The upper half of a hexacopter's hull closes a lower half of 232 x 426 mm, corners R44, at the plane of the arms (z = 0, y fore and aft), where a 6 mm lip rises inside it; together they hold six sockets, 40.6 mm round from 236 to 286 mm out, at every 60 degrees from +x, each loaded by a rotor that lifts 74 N at 800 mm, and held from above by an M3 button-head screw 266.5 mm out. A battery tray is screwed on at z = 29, over two 20 mm straps that cross at y = -68 and 80, with M3 at (±84, ±50), (±84, 105) and (±84, -87), fairing screws rise at (±50, ±163), the lower half's at (±84, ±50), and a power board of 142 x 156 mm and then an equipment deck of 110 x 177 mm must pass in from above. On the ground it bears on two 17 mm cross tubes at y = ±141, whose axes at x = ±92 lie at z = -33; 400 a year are needed, light and rainproof.

Each side arm brings 74 x (800 - 116) = 50.6 N m to the hull's side, through a shell that must be light and closed. I mould it in PA6-GF30 with 1.6 mm walls and a deck at z = 26.

Half-round stubs bed the sockets in a 40.8 mm bore, which leaves 0.1 mm for adhesive. Where stub meets deck the section steps, so 1 mm ribs run along each stub and lead the bending across: four at a side arm, two at a corner arm.

The hatch, 152 x 304 mm, passes the electronics but weakens the deck. A rim stiffens its edge and rises to z = 29, where it also bears the tray. Four pillars of crossed ribs reach down to the cross tubes.

Mouldings shrink and the tray's holes do not, so its eight insert holes are moulded as small cores and drilled to 4 mm in one jig. The fairing screws get 4.4 mm holes for the same reason.

The model, in build123d:

```python
"""Hub shell. The holes of the tray's inserts are drilled out in one jig, so that they match the tray whatever the shrinkage."""

import functools
import math
from build123d import *

AZIMUTHS = [0, 60, 120, 180, 240, 300]
DRAFT = 0.6  # ribs, bosses and cores
RIB = 1  # at its tip
CORNER_R, ROOT_R = 0.8, 0.5  # inside corners of mouldings: between walls, and at the roots of ribs and bosses
GLUE = 0.1  # bond line
M3_CLOSE = 3.2
M3_FLOAT = 4.4  # holes that take up the shrinkage between fairing and hull
INSERT_L = 6
M3_INSERT = 4
INSERT_CORE = 2.6
BOSS_D = 7.5
WELL_D = 7
HUB_W, HUB_L, HUB_CORNER = 232, 426, 44
HUB_WALL = 1.6
HUB_TOP, HUB_TAPER = 26, 3
DECK_CORNER = 2.2  # inside, between deck and side walls
BELLY, BELLY_TAPER, BELLY_EDGE = -68, 11, 20
STUB_END, STUB_D, STUB_PARALLEL = 286, 44, 24
SIDE_STUB = [(90, 38, 25, 47), (150, 32, 24.5, 38), (210, 26, 23.5, 28), (STUB_END - STUB_PARALLEL, 22.3, 22.3, 22.3)]  # radius, half width, above, below
CORNER_STUB = [(185, 25, 25, 25), (STUB_END - STUB_PARALLEL, 22.3, 22.3, 22.3)]
SADDLES = [240, 251]  # ribs round each socket
STUB_FLAT = STUB_D / 2 - 0.3  # seats of the sockets' screws
LAP = 6
HATCH_W, HATCH_L, HATCH_CORNER, HATCH_RIM = 152, 304, 26, 18
PAYLOAD_SQUARE = 100  # of four M4 in the lower half's floor
FRAME_Y = PAYLOAD_SQUARE / 2  # the lower half's cross frames, beside the side arms
FLOOR_RIB_TOP = -56
SIDE_KEELS = [-21, -6, 6, 21], {1: [(HATCH_W / 2 - 1, 4), (190, 25)], -1: [(FRAME_Y + 4, FLOOR_RIB_TOP), (75, -52), (93, -24), (232, -24)]}
CORNER_KEELS = [-8, 8], {1: [(178, 25), (205, 14), (236, 21)], -1: [(176, -67), (206, -16), (236, -21)]}
WEB_OFFSET, WEB_START, WEB_END = 22.3, 182, 232  # carries the inner wall of a corner stub on into the hub


def corners(x, y):
    return [(x, y), (-x, y), (-x, -y), (x, -y)]


TRAY_POSTS = corners(84, FRAME_Y)
END_POSTS = corners(FRAME_Y, 163)  # their screws go on into the fairing
TIE_POSTS = TRAY_POSTS + END_POSTS
PACK_Y = 9
TRAY_RISE = 3
TRAY_Z = HUB_TOP + TRAY_RISE
TRAY_CORNERS = [(x, PACK_Y + y) for x, y in corners(TRAY_POSTS[0][0], 96)]
TRAY_SCREWS = TRAY_POSTS + TRAY_CORNERS
STRAPS = [-68, 80]
STRAP_W = 20
COUPLING = 303
SOCKET_DEPTH = 34
SOCKET_WEB = 5
SHANK_D = STUB_D - 2 * HUB_WALL - 2 * GLUE
SOCKET_SCREW_AT = -SOCKET_DEPTH - SOCKET_WEB / 2
TRACK = 746
LEG_Y = 141
LEG_R, LEG_KNEE, LEG_SLOPE = 300, -355, 25  # the bow's radius, where it turns upright, and its slope at the belly
BRIDGE_D = 17
BRIDGE_MOUTH = 99
BRIDGE_R = 120
LEG_PLUG, LEG_PIN = 44, 28  # inside the cross tube
CRADLES, CRADLE_W = [56, 92], 27


def sin(angle):
    return math.sin(math.radians(angle))


def cos(angle):
    return math.cos(math.radians(angle))


def tan(angle):
    return math.tan(math.radians(angle))


def circle_of(radius, count, start=0):
    return [(radius * cos(start + 360 * k / count), radius * sin(start + 360 * k / count)) for k in range(count)]


def turned(profile):
    """A solid of revolution about z, through (diameter, z) points."""
    with BuildPart() as round_part:
        with BuildSketch(Plane.XZ):
            Polygon(*[(d / 2, z) for d, z in profile], align=None)
        revolve(axis=Axis.Z)
    return round_part.part


def posts(places, d, tip, root, draft=DRAFT, edge=0):
    """Drafted bosses or core pins: d across at the height tip, where the edge may be round, and wider toward root."""
    with BuildPart() as post:
        add(turned([(0, tip), (d, tip), (d + 2 * tan(draft) * abs(root - tip), root), (0, root)]))
        if edge:
            fillet(post.edges().sort_by(Axis.Z)[-1 if tip > root else 0], edge)
    return [Pos(x, y) * post.part for x, y in places]


def rib(a, b, tip, root, thick=RIB, draft=DRAFT):
    """A drafted rib between two points of the plan."""
    a, b, spread = Vector(*a, root), Vector(*b, root), 2 * tan(draft) * abs(root - tip)
    with BuildPart() as web:
        with BuildSketch():
            Rectangle((b - a).length + spread, thick + spread)
        extrude(amount=abs(root - tip), taper=draft)
    return Plane((a + b) / 2, x_dir=b - a, z_dir=(0, 0, tip - root)) * web.part


def rod(d, start, end):
    """A cylinder between two points."""
    way = Vector(end) - Vector(start)
    return Solid.make_cylinder(d / 2, way.length, Plane(start, z_dir=way))


def cylinders(places, d, low, high):
    return [rod(d, (x, y, low), (x, y, high)) for x, y in places]


def roots(builder):
    """The edges in which the last feature meets what was there, but for those in the arm plane, where the moulds part."""
    return builder.edges(Select.NEW).filter_by(lambda edge: abs(edge.center().Z) > 0.01)


def horn(rows, side, inset=0):
    """A flared stub along x through oval sections, as high as its upper (1) or lower (-1) half."""
    sizes = [(x, wide, above if side > 0 else below) for x, wide, above, below in rows]
    with BuildPart() as flare:
        for k, (x, *halves) in enumerate(sizes):
            before, after = sizes[max(k - 1, 0)], sizes[min(k + 1, len(sizes) - 1)]
            wide, high = (half - inset * math.hypot(1, (after[i] - before[i]) / (after[0] - before[0])) for i, half in enumerate(halves, 1))
            with BuildSketch(Plane.YZ.offset(x)):
                with BuildLine():
                    Spline(*[(wide * sin(a), -side * high * cos(a)) for a in range(0, 360, 20)], periodic=True)
                make_face()
        loft()
    return flare.part


@functools.cache
def hub_form(side, inset=0):
    """The upper (1) or lower (-1) half of the hub with its six stubs; it runs on past the arm plane."""
    height, taper = (HUB_TOP, HUB_TAPER) if side > 0 else (-BELLY, BELLY_TAPER)
    past = 4
    grow = past * tan(taper) - inset
    with BuildPart() as form:
        with BuildSketch(Plane((0, 0, -side * past), x_dir=(1, 0, 0), z_dir=(0, 0, side))):
            RectangleRounded(HUB_W + 2 * grow, HUB_L + 2 * grow, HUB_CORNER + grow)
        extrude(amount=height + past - inset, taper=taper)
        if side < 0:
            fillet(form.edges().group_by(Axis.Z)[0], BELLY_EDGE - inset)
        elif inset == HUB_WALL:
            fillet(form.edges().group_by(Axis.Z)[-1], DECK_CORNER)
        for azimuth in AZIMUTHS:
            add(Rot(Z=azimuth) * horn(CORNER_STUB if azimuth % 180 else SIDE_STUB, side, inset))
            if not inset:
                fillet(form.edges(Select.NEW), CORNER_R)
            add(Rot(Z=azimuth) * rod(STUB_D - 2 * inset, (STUB_END - STUB_PARALLEL - 1, 0, 0), (STUB_END + inset, 0, 0)))
    return form.part


LEG_WAY = Vector(cos(LEG_SLOPE), 0, -sin(LEG_SLOPE))
LEG_BOW = Vector(TRACK / 2 - LEG_R + LEG_R * sin(LEG_SLOPE), 0, LEG_KNEE + LEG_R * cos(LEG_SLOPE))
LEG_MOUTH = LEG_BOW - LEG_WAY * ((LEG_BOW.X - BRIDGE_MOUTH) / cos(LEG_SLOPE))
BRIDGE_STRAIGHT = (BRIDGE_MOUTH - BRIDGE_R * sin(LEG_SLOPE)) / cos(LEG_SLOPE)
LEG_ROOT, LEG_BOLT, BRIDGE_BEND = (LEG_MOUTH - LEG_WAY * depth for depth in (LEG_PLUG, LEG_PIN, BRIDGE_STRAIGHT))


def saddles(side):
    """Ribs across each stub that bed the tail of its socket"""
    with BuildPart() as bed:
        add([rib((r, -STUB_D * 0.7), (r, STUB_D * 0.7), -side, side * STUB_D * 0.7, HUB_WALL) for r in SADDLES])
        add(rod(SHANK_D + 2 * GLUE, (0, 0, 0), (STUB_END, 0, 0)), mode=Mode.SUBTRACT)
    return [Rot(Z=azimuth) * bed.part for azimuth in AZIMUTHS]


def shaped_ribs(offsets, edge, root):
    """Ribs along x, side by side, whose free edge runs through (x, z) points."""
    start, end = edge[0][0], edge[-1][0]
    tip = max((z for x, z in edge), key=lambda z: abs(z - root))
    with BuildPart() as ribs:
        add([rib((start - 1, y), (end + 1, y), tip + math.copysign(0.5, tip - root), root) for y in offsets])
        with BuildSketch(Plane.XZ):
            Polygon(*edge, (end, 2 * root - tip), (start, 2 * root - tip), align=None)
        extrude(amount=HUB_W / 2, both=True, mode=Mode.INTERSECT)
    return ribs.part


def keels(side):
    """Ribs along the stubs, across the step where they meet the deck (1) or the floor (-1); on the floor they run through from side to side"""
    root, (offsets, edges) = HUB_TOP if side > 0 else BELLY, SIDE_KEELS
    at_side = shaped_ribs(offsets, edges[1] if side > 0 else [(-x, z) for x, z in edges[-1][::-1]] + edges[-1], root)
    at_corner = shaped_ribs(CORNER_KEELS[0], CORNER_KEELS[1][side], root)
    return [*(Rot(Z=turn) * at_side for turn in ((0, 180) if side > 0 else (0,))), *(Rot(Z=azimuth) * at_corner for azimuth in AZIMUTHS if azimuth % 180)]


def stays(tip, root):
    """Webs from the posts that tie the shells together to the nearest wall"""
    return [*(rib((x, y), (math.copysign(HUB_W / 2, x), y), tip, root) for x, y in TRAY_POSTS), *(rib((x, y), (x, math.copysign(HUB_L / 2, y)), tip, root) for x, y in END_POSTS)]


def corner_webs(side, thick=RIB):
    """The upper (1) or lower (-1) halves of the four webs, which lap at the seam"""
    offset, tip, root = (WEB_OFFSET + (RIB + thick) / 2 + LAP * tan(DRAFT) + GLUE, 0, HUB_TOP) if side > 0 else (WEB_OFFSET, LAP, BELLY)
    return [Rot(Z=turn + way * AZIMUTHS[1]) * rib((WEB_START, way * offset), (WEB_END, way * offset), tip, root, thick) for turn in (0, 180) for way in (1, -1)]


SOCKET_SCREWS = circle_of(COUPLING + SOCKET_SCREW_AT, len(AZIMUTHS))


def socket_screw_seats(side):
    return cylinders(SOCKET_SCREWS, M3_CLOSE, 0, side * STUB_D) + cylinders(SOCKET_SCREWS, WELL_D - 1, side * STUB_FLAT, side * STUB_D)


def tube_height(x):
    """The height of a cross tube's axis in its straight ends."""
    return LEG_MOUTH.Z + (BRIDGE_MOUTH - x) * tan(LEG_SLOPE)


def tube_bed():
    return rod(BRIDGE_D + 2 * GLUE, LEG_BOW, BRIDGE_BEND - LEG_WAY * BRIDGE_D)


def gear_pillar():
    """Two crossed ribs that hang from deck and side wall, and stand astride a cross tube, over the lower half's rib that carries it from below: the aircraft rests on four of these"""
    x, root, wall = CRADLES[-1], HUB_TOP - 1, HUB_W / 2 - HUB_WALL - GLUE
    foot = tube_height(x) + 1
    with BuildPart() as pillar:
        add(rib((x, -CRADLE_W / 2), (x, CRADLE_W / 2), foot, root, HUB_WALL))
        add(shaped_ribs([0], [(HATCH_W / 2, root - 0.2), (x - 8, foot), (x + 6, foot), (x + 16, LAP + 1), (wall, LAP + 1)], root))
        fillet(pillar.edges(Select.NEW).sort_by(SortBy.LENGTH)[-4:], CORNER_R)
        add(tube_bed(), mode=Mode.SUBTRACT)
    return pillar.part


LEG_PLACES = [Rot(Z=turn) * Pos(Y=y) for turn in (0, 180) for y in (-LEG_Y, LEG_Y)]


def hatch():
    """The opening in the hub's deck; it widens downward."""
    with BuildPart() as opening:
        with BuildSketch():
            RectangleRounded(HATCH_W, HATCH_L, HATCH_CORNER)
        extrude(amount=TRAY_Z + 2.5, taper=DRAFT)
    return opening.part


@functools.cache
def hub_moulding():
    pillar = gear_pillar()
    bosses = posts(TIE_POSTS, BOSS_D, 0, HUB_TOP) + posts(TRAY_CORNERS, BOSS_D, TRAY_Z - INSERT_L - 1, HUB_TOP)
    with BuildPart() as room:  # ribs and bosses
        add(hub_form(1, HUB_WALL))
        split(bisect_by=Plane.XY, keep=Keep.TOP)
        with BuildSketch(Plane.XY.offset(HUB_TOP)):  # stiff rim round the hatch
            RectangleRounded(HATCH_W + 2 * HUB_WALL, HATCH_L + 2 * HUB_WALL, HATCH_CORNER + HUB_WALL)
        extrude(amount=HATCH_RIM - HUB_TOP, taper=1, mode=Mode.SUBTRACT)
        fillet(roots(room), CORNER_R)
        for ribs in (bosses + stays(LAP + 1, HUB_TOP), keels(1), corner_webs(1), saddles(1)):
            add(ribs, mode=Mode.SUBTRACT)
            fillet(roots(room), ROOT_R)
    with BuildPart() as shell:
        add(hub_form(1))
        split(bisect_by=Plane.XY, keep=Keep.TOP)
        with BuildSketch(Plane.XY.offset(HUB_TOP)):  # the rim rises to bear the tray
            RectangleRounded(HATCH_W + 2 * HUB_WALL, HATCH_L + 2 * HUB_WALL, HATCH_CORNER + HUB_WALL)
            with Locations(*[(0, y) for y in STRAPS]):
                Rectangle(HUB_W, STRAP_W + 4, mode=Mode.SUBTRACT)
        extrude(amount=TRAY_RISE, taper=1)
        add(posts(TRAY_SCREWS, BOSS_D + 1, TRAY_Z, HUB_TOP - 1))
        deck = shell.faces().filter_by(Plane.XY).group_by(Axis.Z)[-2][0]
        fillet([edge for wire in deck.inner_wires() for edge in wire.edges()], ROOT_R)
        add(room.part, mode=Mode.SUBTRACT)
        add([place * pillar for place in LEG_PLACES])
        fillet(roots(shell), ROOT_R)
        add(hatch(), mode=Mode.SUBTRACT)
        add(posts(TRAY_SCREWS, INSERT_CORE, TRAY_Z, 0) + posts(END_POSTS, M3_FLOAT, HUB_TOP, 0) + socket_screw_seats(1), mode=Mode.SUBTRACT)
    return shell.part


with BuildPart() as shell:
    add(hub_moulding())
    add(cylinders(TRAY_SCREWS, M3_INSERT, 0, TRAY_Z), mode=Mode.SUBTRACT)

result = shell.part
```
